A quadcopter's flight controller and satellite receiver should lift out together, to open the way to the electronics below. Design the plate that carries them. Datum: the aircraft's centre, in mm; the nose is toward −y.

- It bridges an eight-sided opening, 132 across its flats, and rests on the plate round it. M3 threads there are at (−50.9, ±50.9), (50.9, −50.9) and (48.1, 53.7).
- The controller hangs on four silicone balls on a 30.5 square. Their 4 mm necks button into sheet 2 thick.
- Four M3 standoffs for a deck above stand at (±32, ±27).
- Leads up to 2.5 thick rise from below on all four sides, 42 from the centre, in the middle or 11 to either side.
- A canopy leaves 59 from the centre midway along each side, and 64 near its corners.
- The controller must never be fitted facing the wrong way.
- Load: under 0.2 kg. 12 a year.

The screws are on the diagonals and the leads rise on the axes, so the plate is a four-pointed star. Its lobes reach 78 mm out to the screws. Between them the waist draws in to about 28 mm, which leaves the leads a free way up on each side. The plate can be lifted without threading anything through a hole.

The balls' necks set the thickness at 2 mm. That is ample for so light a load, and flat 6061-T6 sheet is laser-cut to shape in one step, holes included.

Three of the screw holes lie on the diagonals. The fourth stands 4 mm aside, as its thread does. With 3.4 mm holes for M3 screws, a plate turned by a quarter or half turn can't be screwed down, so the plate always faces forward.

The controller on it need not. Its balls stand on a square, so it can be buttoned on in four directions, and with three of them the aircraft would tip over at take-off. A plain plate would have nothing to show the right one. So an arrow 10 mm long is cut through the plate at (42, −42), in the same step as the holes. It points to the nose, and the controller's own arrow is set by it. A mark can't stop a wrong fit, so each aircraft must also be tilted by hand, without propellers, and its attitude reading checked before it first flies, and again each time a controller has been put back on the balls.

The lobes are 20 mm wide at their ends, which leaves about 5 mm of metal beside the offset hole.

The part in CadQuery (millimetres):

```python
"""Avionics plate. Bridges the upper plate's opening, and lifts off with all that it carries; the leads rise between its lobes."""

from math import cos, radians, sin
import cadquery as cq

M3_CLEAR = 3.4
SHEET = 2
WAIST, LOBE_R, LOBE_WIDTH, PLATE_CORNER = 97, 156, 30, 4
SPIDER, SPIDER_SCREW_R, SPIDER_KEY = (27, 78, 20), 72, 4  # avionics plate: waist, lobe radius, lobe width; one screw stands aside, so that it fits one way only
STACK, DAMPER_HOLE = 30.5, 4  # 30.5 board stack
DECK_POSTS = (64, 54)
ARROW, ARROW_AT = (10, 7, 3), (42, -42)  # length, head and shaft; it points to the nose, and the controller's own arrow is set by it


def grid(width, depth, x=0, y=0):
    return [(x + i * width / 2, y + j * depth / 2) for j in (-1, 1) for i in (-1, 1)]


def turned(x, y, angle):
    return x * cos(radians(angle)) - y * sin(radians(angle)), x * sin(radians(angle)) + y * cos(radians(angle))


SPIDER_SCREWS = [turned(SPIDER_SCREW_R, SPIDER_KEY * (k == 0), 45 + 90 * k) for k in range(4)]


def star(waist=WAIST, lobe_r=LOBE_R, lobe_width=LOBE_WIDTH):
    """Outline of a plate with four lobes."""
    corners = [p for k in range(4) for p in (turned(waist, 0, 90 * k), turned(lobe_r, -lobe_width / 2, 45 + 90 * k), turned(lobe_r, lobe_width / 2, 45 + 90 * k))]
    return cq.Sketch().polygon([*corners, corners[0]]).vertices().fillet(PLATE_CORNER).reset()


length, head, shaft = (size / 2 for size in ARROW)

result = (
    cq.Workplane("XY")
    .placeSketch(star(*SPIDER))
    .extrude(SHEET)
    .pushPoints([*SPIDER_SCREWS, *grid(*DECK_POSTS)])
    .circle(M3_CLEAR / 2)
    .cutBlind(SHEET)
    .pushPoints(grid(STACK, STACK))
    .circle(DAMPER_HOLE / 2)
    .cutBlind(SHEET)
    .center(*ARROW_AT)
    .polyline([(0, -length), (head, 0), (shaft, 0), (shaft, length), (-shaft, length), (-shaft, 0), (-head, 0)])
    .close()
    .cutBlind(SHEET)
)
```
